- Closes the front of a drone's centre frame, between its top and bottom plates. It ties the plates together and holds the front edge of an electronics tray.
- Datum: middle of the wall's outer face; x across the aircraft, y inward, z up.
- Plates: flat, at z = ±60 mm. M5 screws enter from both, at x = 0, ±105 and ±215, y = 9.
- Collars at both ends: their flanks cross the outer face at about x = ±299 mm and slant toward the middle at 48° from the wall's normal. Leave about 0.4 mm there for sealant.
- Tray: M5 screws pass through from outside at x = ±209, z = −27 and +37. The tray's upright edge lies flat behind the outer skin and carries less than 1 kg of electronics.
- Outdoor use, rain.
- 40 a year.

Threads are needed along both edges, but the skin between them carries little. A channel puts the metal where the screws are: 5 mm flanges for the M5 threads, about six turns each, and a 1.5 mm web. It is extruded in 6063-T6, sawn to length and anodised. Its die also suits any other wall of the same height.

The channel is 120 mm high, to fill the space between the plates, and 16 mm deep. The saw cuts both ends at 48° to follow the collars, so the outer face is 597.5 mm long and the inner edge shorter.

A jig places the ten threaded holes and the four 5.5 mm holes for the tray. The open side faces inward, so the tray's edge can reach the web.

The mill cuts four shallow seams in the outer face, 3 mm wide and 0.5 mm deep. They leave 1 mm of web.

The part in CadQuery (millimetres):

```python
"""Nose wall."""

import math
import cadquery as cq

ARM_Z = 1130
WALL_H = 120
NOSE_X = 490
WALL_W, WALL_WEB, WALL_FLANGE, WALL_SCREW_IN = 16, 1.5, 5, 9  # channel section
WALL_GAP = 0.4  # filled with polyurethane sealant, as are the walls' beds
END_SCREWS_Y = (-215, -105, 0, 105, 215)  # close enough that the top plate doesn't buckle between them
NOSE_SEAMS_Y, NOSE_SCREWS_Y, NOSE_SCREWS_Z = 144, 209, (ARM_Z - 27, ARM_Z + 37)
FRONT_MOUTH = (476, 366)
FRONT_HEADING = 48
COLLAR_W = 110
CLEARANCE = {3: 3.4, 4: 4.5, 5: 5.5, 6: 6.6, 8: 9, 10: 11}


def sin(degrees):
    return math.sin(math.radians(degrees))


def cos(degrees):
    return math.cos(math.radians(degrees))


def tan(degrees):
    return math.tan(math.radians(degrees))


def wall_section(x0, x1):
    """The extruded channel: its back lies on y = 0."""
    h, k = WALL_H / 2, WALL_H / 2 - WALL_FLANGE
    return (
        cq.Workplane("YZ", origin=(x0, 0, 0))
        .polyline([(0, -h), (WALL_W, -h), (WALL_W, -k), (WALL_WEB, -k), (WALL_WEB, k), (WALL_W, k), (WALL_W, h), (0, h)])
        .close()
        .extrude(x1 - x0)
        .edges("|X")
        .filter(lambda e: abs(e.Center().y - WALL_WEB) < 0.01)
        .fillet(2)
        .edges("|X")
        .filter(lambda e: abs(e.Center().z) > h - 0.01 or e.Center().y > WALL_W - 0.01)
        .fillet(0.5)
    )


def collar_meets(mouth, heading, side, axis, value):
    """Where a collar's flank, with the gap, crosses the line x or y = value: the other coordinate. Here, as in the names of the constants above, x points to the nose and y across the aircraft."""
    off = side * (COLLAR_W / 2 + WALL_GAP)
    x, y = mouth[0] - off * sin(heading), mouth[1] + off * cos(heading)
    return y + (value - x) * tan(heading) if axis == "x" else x + (value - y) / tan(heading)


NOSE_HALF = collar_meets(FRONT_MOUTH, FRONT_HEADING, -1, "x", NOSE_X)


def wall(x0, mitre0, x1, mitre1, screws):
    mitred = (
        cq.Workplane("XY")
        .polyline([(x0 - tan(mitre0), -1), (x1 - tan(mitre1), -1), (x1 + 20 * tan(mitre1), 20), (x0 + 20 * tan(mitre0), 20)])
        .close()
        .extrude(WALL_H, both=True)
    )
    taps = (
        cq.Workplane("XY")
        .pushPoints([(x, WALL_SCREW_IN) for x in screws])
        .circle(5 / 2)
        .extrude(WALL_H, both=True)
    )
    return wall_section(x0, x1).intersect(mitred).cut(taps)


NOSE_HOLES = [(i * NOSE_SCREWS_Y, z - ARM_Z) for i in (1, -1) for z in NOSE_SCREWS_Z]
SEAM_W, SEAM_DEPTH = 3, 0.5
SHORT_SEAM = (NOSE_SCREWS_Z[0] - ARM_Z + 9, NOSE_SCREWS_Z[1] - ARM_Z - 9)  # between each pair of screws

result = (
    wall(-NOSE_HALF, FRONT_HEADING, NOSE_HALF, -FRONT_HEADING, END_SCREWS_Y)
    .copyWorkplane(cq.Workplane("XZ"))
    .pushPoints(NOSE_HOLES)
    .circle(CLEARANCE[5] / 2)
    .cutBlind(-WALL_WEB)
    .pushPoints([(NOSE_SEAMS_Y, 0), (-NOSE_SEAMS_Y, 0)])
    .rect(SEAM_W, WALL_H)
    .cutBlind(-SEAM_DEPTH)
    .pushPoints([(i * NOSE_SCREWS_Y, sum(SHORT_SEAM) / 2) for i in (1, -1)])
    .slot2D(SHORT_SEAM[1] - SHORT_SEAM[0] + SEAM_W, SEAM_W, 90)
    .cutBlind(-SEAM_DEPTH)
)
```
